Keep the heat of a tunnel oven from its outer hood, whose long sides should stay under 60 °C in a 25 °C room with 180 °C inside.

The oven's liner is an upside-down U, 382 wide, 774 long, with its top at z 200, its feet at z 2 and shoulders of radius 20. The hood's side walls leave 35 beside it, but the inward flanges at their feet, which the liner passes on its way in, leave only 22. Above it, two hangers cross at z 220, at x ±230; the roof elsewhere is at z 228.

These pass up from the liner's roof (x, y from its middle): ceramic spacers of 12 diameter at (±230, ±140), a fan shaft of 8 at (0, 0), probes up to 14 across at (−150, 0) and (270, 50), and wire grommets of 20 at (±350, 50). The layer is fitted on the bench before the liner goes into the hood. One per machine, 400 a year.

The hangers leave 20 mm over the liner, so I check whether 20 mm is enough. Glass fibre felt at 0.05 W/m·K has a resistance of 0.4 m²K/W, and the outside air adds 0.1. Then 155 / 0.5 = 310 W/m² passes, and the hood's wall sits 31 K over the room, at 56 °C. The air gap beside the felt helps further. Hot spots on the liner don't, so the wall still needs measuring.

The felt is one blanket, 774 mm long, laser cut flat from the roll and draped over the liner. The round shoulders let it bend without splitting. It covers the roof and both sides down to the feet, and rests there without fasteners.

Nine holes of 22 mm let everything through. One size clears even the 20 mm grommets.

CAD program (OpenSCAD, mm):

```openscad
// Insulation.

$fn = 96;

BOTH = [-1, 1];
LINER_L = 774;
LINER_W = 382;
LINER_H = 200;
LINER_R = 20;
LINER_FOOT = 2;
WOOL = 20;
LINER_SCREW_Y = 140;
DUCT_X = 350;
DUCT_Y = 50;
ROOF_DUCT_X = 270;
PROBE_AT = [-150, 0];
UPPER_BULB_AT = [ROOF_DUCT_X, DUCT_Y];
SPACER_X = 230;
LINER_SCREWS = [for (x = BOTH, y = BOTH) [x * SPACER_X, y * LINER_SCREW_Y]];

top = LINER_H + WOOL;
eps = 0.01;

// Cross-section with rounded upper corners, from z = foot to z = head
module section(width, foot, head, r) {
    hull() {
        translate([-width / 2, foot])
            square([width, head - r - foot]);
        for (s = BOTH)
            translate([s * (width / 2 - r), head - r])
                circle(r = r);
    }
}

module blanket() {
    difference() {
        rotate([90, 0, 90])
            linear_extrude(height = LINER_L, center = true)
                difference() {
                    section(LINER_W + 2 * WOOL, LINER_FOOT, top, LINER_R + WOOL);
                    // liner
                    section(LINER_W, LINER_FOOT - eps, LINER_H, LINER_R);
                }

        for (p = concat([[0, 0], PROBE_AT, UPPER_BULB_AT],
                        LINER_SCREWS,
                        [for (s = BOTH) [s * DUCT_X, DUCT_Y]]))
            translate([p[0], p[1], LINER_H - eps])
                cylinder(d = 2 * 11, h = WOOL + 2 * eps);
    }
}

blanket();
```
